- Yearly need: 400, two in each robot.
- Job: hold a 315 g gearmotor at a fixed distance inside a flat side plate, in line with the wheel's axle.
- Datum: the output shaft's axis in the gearbox's front face; z toward the wheel, x toward the robot's tail.
- Gearbox: 37 diameter, its centre at x 7. Six M3 threads on a 31 circle about that centre, at 30, 90, 150 degrees and so on. A 12 boss round the shaft stands 6 forward.
- Side plate: its face at z 32, with four M3 clearance holes 44 (x) x 62 (y) about the shaft. Screws come from the wheel's side. On the same face, inside the mount, stand the three M3 screw heads of the wheel's bearing housing: 5.6 across and 2.4 high, on a 36 circle about the shaft, at 0, 120 and 240 degrees.
- Coupling: 20 diameter, from z 8 to 30, turning. Its set screws are tightened from the x direction after assembly. It accepts a small offset between the shafts.
- Load: 3.9 N m of stall torque, either way. Dry indoor air.

The coupling tolerates some offset, so a folded part is accurate enough and nothing has to be machined. The mount is a hat section in 2 mm 5052-H32: a flat face for the gearbox, two legs, and two feet on the side plate.

The legs stand 40 mm apart inside, round the 20 mm coupling and the bearing housing's screw heads. Those reach 18.4 mm from the middle line and clear the legs by 1.6 mm. Both ends of the hat stay open, so a key reaches the set screws.

Stall torque puts 3,900 / 42 = 93 N into each leg. It acts in the leg's own plane, where the leg is 58 mm deep, so the mount hardly twists. Each foot's two screws share the 93 N, 46 N each. They sit 10 mm outside the leg's middle, which adds 93 x 10 / 44 = 21 N at right angles, so each takes about 51 N across. The force also acts 31 mm above the side plate and pulls on one screw of each foot with 93 x 31 / 44 = 65 N. Both are small for an M3 screw.

Only four of the six gearbox threads are used. The other two lie 15.5 mm from the middle line, toward the legs, and a 5.6 mm screw head there would ride onto the bend, which starts at 18 mm. The feet carry pressed-in M3 nuts, since nobody can hold a loose nut behind the motor.

The part in CadQuery (millimetres):

```python
"""Motor mount."""

from math import cos, radians, sin
import cadquery as cq

THICK = 2
CLEAR = {2: 2.4, 3: 3.4, 4: 4.5}  # screw clearance holes
CLINCH_HOLE = 4.2  # M3 self-clinching nuts and standoffs
SIDE_X = 104
GEARBOX_X, GEARBOX_OFFSET, GEARBOX_PCD = 72, 7, 31  # face of a 37 mm spur gearmotor with a 6 mm D shaft
MOUNT_WIDTH, MOUNT_HALF, MOUNT_SCREWS = 58, 20, (44, 62)


def circle(d, angles, at=(0, 0)):
    return [(at[0] + d / 2 * cos(radians(a)), at[1] + d / 2 * sin(radians(a))) for a in angles]


GEARBOX_HOLES = circle(GEARBOX_PCD, (30, 150, 210, 330), (GEARBOX_OFFSET, 0))


def make_motor_mount():
    """A hat section; the gearbox lies against z = 0, and the feet against the side plate."""
    depth = SIDE_X - GEARBOX_X
    inside, outside = MOUNT_HALF, MOUNT_HALF + THICK
    base_end = inside - THICK
    foot_start = outside + THICK
    foot_end = foot_start + 13
    leg_bottom, leg_top = 2 * THICK, depth - 2 * THICK

    mount = (
        cq.Workplane("YZ")
        .moveTo(0, 0)
        .lineTo(base_end, 0)
        .tangentArcPoint((outside, leg_bottom), relative=False)
        .lineTo(outside, leg_top)
        .tangentArcPoint((foot_start, depth - THICK), relative=False)
        .lineTo(foot_end, depth - THICK)
        .lineTo(foot_end, depth)
        .lineTo(foot_start, depth)
        .tangentArcPoint((inside, leg_top), relative=False)
        .lineTo(inside, leg_bottom)
        .tangentArcPoint((base_end, THICK), relative=False)
        .lineTo(0, THICK)
        .mirrorY()
        .extrude(MOUNT_WIDTH / 2, both=True)
    )
    mount = mount.edges("|Z and (>Y or <Y)").fillet(2)

    plan = cq.Workplane("XY")
    shaft = plan.circle(12.2 / 2).extrude(THICK)
    gearbox_screws = plan.pushPoints(GEARBOX_HOLES).circle(CLEAR[3] / 2).extrude(THICK)
    feet_screws = (
        cq.Workplane("XY", origin=(0, 0, depth - THICK))
        .rarray(*MOUNT_SCREWS, 2, 2)
        .circle(CLINCH_HOLE / 2)
        .extrude(THICK)
    )
    return mount.cut(shaft).cut(gearbox_screws).cut(feet_screws)


result = make_motor_mount()
```
